- Two of these, one above the other and 6 mm apart, carry a mower's two swinging blades round at 2,300 rpm.
- Datum: the cutter's axis.
- Hub: four M8 bolts on a 70 mm circle. Its 40 mm spigot enters the upper plate only; a 36 mm washer lies within the lower one.
- Blades: each swings on an M12 bolt 230 mm from the axis, the two opposite each other. A 24 mm bush round each bolt is clamped between the plates.
- Each blade is 60 mm wide at its bolt and bends downward from 45 mm beyond it; this part must end short of that bend.
- Load: each blade pulls outward with 8.5 kN, along a line 10 mm below the middle of the pair. Stones and grit strike the plates all the time.
- 600 plates a year.

Grit will wear this plate long before the pull breaks it, so I choose 450 HB wear steel, 5 mm thick. It arrives hard and is simply laser-cut, with no heat treatment afterwards.

The shape tapers from a 55 mm radius round the hub to 33 mm round each blade bolt. The ends fully cover the bush, and they stop 12 mm before the blade's bend. The taper removes mass where it pulls hardest.

The pull acts 10 mm below the pair's middle, so the lower plate takes 8.5 × (1/2 + 10/11) = 12.0 kN, or 45 MPa beside a blade bolt. Across the hub hole 70 × 5 mm is left, and the plate's own half adds about 5.7 kN: 51 MPa.

The centre hole, 40.3 mm, fits the spigot above and clears the washer below. Hub bolts get 9 mm, blade bolts 12.3 mm. The plate is symmetrical, so one pattern serves above and below.

The model, in OpenSCAD:

```openscad
// Carrier plate.

$fn = 96;

SIDES = [-1, 1];  // left, right
CARRIER_T = 5;
CUTTER_PCD = 70;
CUTTER_SPIGOT_D = 40;
BLADE_X = 230;
CLEARANCE_8 = 9;
eps = 0.01;

module bolt_circle(pcd, first = 45) {
    for (k = [0:3])
        rotate(first + 90 * k) translate([pcd / 2, 0]) children();
}

// Two circles and the tangents between them.
module link(a, ra, b, rb) {
    hull() {
        translate(a) circle(ra, $fn = 360);
        translate(b) circle(rb, $fn = 360);
    }
}

module cutter_holes() {
    circle(CUTTER_SPIGOT_D / 2 + 0.15);
    bolt_circle(CUTTER_PCD) circle(CLEARANCE_8 / 2);
}

difference() {
    linear_extrude(CARRIER_T)
        for (s = SIDES)
            link([0, 0], 55, [s * BLADE_X, 0], 33);
    translate([0, 0, -eps])
        linear_extrude(CARRIER_T + 2 * eps) {
            cutter_holes();
            for (s = SIDES)
                translate([s * BLADE_X, 0]) circle(12.3 / 2);
        }
}
```
